Forty of these worm wheels a year turn the fingers and thumbs of prosthetic hands, four in each hand. The wheel has 30 teeth of module 0.6 and meets a hardened single-start worm of 8.4 mm pitch diameter, 13.2 mm from its axis; it moves up to 2.6 N m through an arc of at most 105°, during which the worm stays between 90° and 195° as counted round the wheel from the digit's pin. That pin is 2 mm thick and lies 6.4 mm from the axis, the digit's slot is 5.2 mm wide, and three of the four wheels are pressed on 4.99 mm axles while the fourth sits on a 4.95 mm axle and is held by a 2 mm cross pin.

At a pitch radius of 9 mm, 2.6 N m is 289 N on very small teeth. I therefore want contact across the whole face: the rim is throated to wrap the worm, 19.2 mm across in the middle and 19.8 at its edges. The wheel is 5 mm wide, all that the slot allows with a little play.

Phosphor bronze runs well against hardened steel. I turn the blank from drawn bar and mill the teeth one by one, as a hob as small as this worm would have to be made specially. The bore is 4.97 mm, which presses on the thicker axle and slides on the thinner one, so one wheel suits all four places. The cross hole lies at 60° and goes out through two teeth that the worm never reaches. The digit's pin passes right through the wheel and is held on both sides: 406 N over two sections of 2 mm is 65 MPa.

The part in build123d (millimetres):

```python
"""Finger wheel."""

from math import atan2, degrees, hypot, pi, radians, sqrt, tan
from types import SimpleNamespace as Sizes
from build123d import *

LEAD_IN = 0.3
HAND_WORM = Sizes(name="Finger", m=0.6, teeth=30, d=8.4, wheel_w=5, axle=5, bore=4.97, key=1.5, shaft=3, hub=6.8, wall=-14, end=6.5, set_x=-9.5,
                  motor_d=16, motor_l=42, pilot=8, pcd=12)
WRIST_WORM = Sizes(name="Flexor", m=0.8, teeth=25, d=9.6, wheel_w=7, axle=8, bore=8, key=2, shaft=4, hub=7.4, wall=-11.5, end=7, set_x=-8.5,
                   motor_d=22, motor_l=39, pilot=10, pcd=17)
BACKLASH = 0.06
WHEEL_HUB_D = 16
WHEEL_HUB_END = 9.5
WHEEL_PIN_Z = 6.5
FLEXOR_PIN_D = 2.5
DRIVE_PIN_R = 6.4
PIN_D = 2
PIN_PLAY = 0.03
DOWEL_HOLE = PIN_D + PIN_PLAY
CROSS_PIN_D = 2
CROSS_PIN_AT = 60
DOWN = (Align.CENTER, Align.CENTER, Align.MAX)
X, Y, Z = Vector(1, 0, 0), Vector(0, 1, 0), Vector(0, 0, 1)


def at(x, y, z, way=Z, along=None):
    """A place whose own Z points that way."""
    return Location(Plane((x, y, z), x_dir=along, z_dir=way))


def radial(r, angle, z):
    """A place on a round wall: Z points outward, Y up."""
    return Rot(0, 0, angle) * at(r, 0, z, X, Y)


def lifted(places, by):
    return [p * Pos(0, 0, by) for p in places]


def centres(w):
    """From a worm's axis to its wheel's."""
    return (w.d + w.m * w.teeth) / 2


def chamfered(section):
    """(radius, z) corners of a half section given as (diameter, z) or (diameter, z, chamfer)."""
    spots, out = [Vector(s[0] / 2, s[1]) for s in section], []
    for k, (s, p) in enumerate(zip(section, spots)):
        out += [p + (q - p).normalized() * s[2] for q in (spots[k - 1], spots[(k + 1) % len(spots)])] if len(s) > 2 else [p]
    return [(p.X, p.Y) for p in out]


def turned(section, mode=Mode.ADD):
    with BuildSketch(Plane.XZ) as half:
        with BuildLine():
            Polyline(*chamfered(section), close=True)
        make_face()
    revolve(half.sketch.faces(), Axis.Z, mode=mode)


def both(half):
    return -half, half


def holes(places, d, depth, mode=Mode.SUBTRACT):
    with Locations(*places):
        Cylinder(d / 2, depth, align=DOWN, mode=mode)


def cross_holes(places, d, length):
    """Holes for cross pins, to both sides of their places."""
    holes(lifted(places, length / 2), d, length)


def wheel_d(w):
    """Over the horns of the throat."""
    return w.m * (w.teeth + 3)


def wheel_section(w):
    d, (low, high) = wheel_d(w), both(w.wheel_w / 2)
    top = [(WHEEL_HUB_D, high), (WHEEL_HUB_D, WHEEL_HUB_END, LEAD_IN), (0, WHEEL_HUB_END)] if w is WRIST_WORM else [(0, high)]
    return [(0, low), (d, low), (d, high), *top]


def throat_r(w):
    return w.d / 2 - w.m


FINGER_CROSS_PIN = radial(0, CROSS_PIN_AT, 0)
FLEXOR_CROSS_PIN = at(0, 0, WHEEL_PIN_Z, -Y)


def tooth_gap(w, z):
    """What the worm's thread sweeps out of its wheel at that height, where it meshes like a rack with curved flanks."""
    r, slope = w.m * w.teeth / 2, tan(radians(20))
    floor, tip = (sqrt((w.d / 2 + k * w.m) ** 2 - z ** 2) for k in (1.25, 1))
    root = throat_r(w) - w.m / 2

    def flank(reach, side):
        """reach: from the worm's axis toward the wheel's."""
        radius, rise = hypot(reach, z), w.d / 2 - reach
        along = side * (pi * w.m / 4 + BACKLASH / 2 + (w.d / 2 - radius) * slope) + w.m / 2 * atan2(z, reach)
        touch = 0 if reach == floor else -rise / (side * slope * reach / radius + w.m / 2 * z / radius ** 2)
        return Vector(r + rise, touch, z).rotate(Axis.Z, degrees((along - touch) / r))
    left, right = ([flank(tip + (root - tip) * k / 4, side) for k in range(5)] for side in (1, -1))
    corners = [right[0], flank(floor, -1), flank(floor, 1), left[0]]
    return Wire([Edge.make_spline(left, parameters=range(5)), Edge.make_line(left[-1], right[-1]), Edge.make_spline(right[::-1], parameters=range(5)),
                 *map(Edge.make_line, corners, corners[1:])])


w = HAND_WORM

gap = Solid.make_loft([tooth_gap(w, k * (w.wheel_w + 0.2) / 4) for k in range(-2, 3)])
with BuildPart() as wheel:
    turned(wheel_section(w))
    Torus(centres(w), throat_r(w), mode=Mode.SUBTRACT)
    with PolarLocations(0, w.teeth, 180 / w.teeth):
        add(gap, mode=Mode.SUBTRACT)
    if w is HAND_WORM:
        holes([at(DRIVE_PIN_R, 0, w.wheel_w)], DOWEL_HOLE, 2 * w.wheel_w)
        cross_holes([FINGER_CROSS_PIN], CROSS_PIN_D, wheel_d(w))  # through two teeth that never mesh
    else:
        cross_holes([FLEXOR_CROSS_PIN], FLEXOR_PIN_D, WHEEL_HUB_D + 1)
    Hole(w.bore / 2)

result = wheel.part
```
